Four of these hold a bare SSD level above an adapter card, so 40,000 are needed a year. Taking the card's top face as zero, the underside of the drive's board must rest at 2.2 mm, within 0.05, and an M2 screw comes down through it and is tightened to 0.2 N m; the card is 1.57 mm thick glass-epoxy laminate with an unplated 3.0 mm hole at each place, copper is kept out of a 5.5 mm circle around it, and up to 2.67 mm is free behind. The part must stay on the card when the drive is removed, and it goes in from the top after soldering. The drive weighs 0.5 N in all and sits in dry server air.

Torque from the drive screw matters more here than weight, which is about 0.13 N a post. The part is turned from C360 brass bar, which cuts freely and needs no plating in dry air; one lathe set-up and a tumble finish it.

A straight-knurled spigot, 3.1 mm across, is pressed into the 3.0 mm hole. At 0.2 N m its surface carries 200 / 1.55 = 129 N. Over π x 3.1 x 1.3 = 12.7 mm² that is 10 N/mm² on the laminate; the grip still has to be tested on samples. The spigot is 1.5 mm long, so it stops 0.07 short of the card's back, and a 0.2 mm lead-in starts it straight.

The 4 mm body forms a shoulder that sets the 2.2 mm height and leaves 0.75 mm to the copper. The M2 thread runs right through, so no blind hole has to be tapped, and a 2.3 mm countersunk mouth guides the screw. The body has a 3.5 mm waist.

The part in CadQuery (millimetres):

```python
"""Standoff."""

import cadquery as cq

DRIVE_T = 1.7  # its board at the thickest
SLOT_Z = 3.05
POST_D, POST_H, POST_CHAMFER = 4, SLOT_Z - DRIVE_T / 2, 0.15
WAIST_D, WAIST_Z, WAIST_W = 3.5, 0.5, 0.7
POST_THREAD = 2
POST_MOUTH = 2.3
SPIGOT_D = 3.1
SPIGOT_L = 1.5
SPIGOT_LEAD = 0.2

r, c = POST_D / 2, POST_CHAMFER
result = (
    cq.Workplane("XZ")
    .polyline([
        (0, -SPIGOT_L), (SPIGOT_D / 2 - SPIGOT_LEAD, -SPIGOT_L), (SPIGOT_D / 2, SPIGOT_LEAD - SPIGOT_L),
        (SPIGOT_D / 2, 0), (r, 0), (r, WAIST_Z),
        (WAIST_D / 2, WAIST_Z), (WAIST_D / 2, WAIST_Z + WAIST_W), (r, WAIST_Z + WAIST_W),
        (r, POST_H - c), (r - c, POST_H), (0, POST_H),
    ])
    .close()
    .revolve(360, (0, 0), (0, 1))
    .faces(">Z").workplane(origin=(0, 0, POST_H))
    .cskHole(POST_THREAD, POST_MOUTH, 90)
)
```
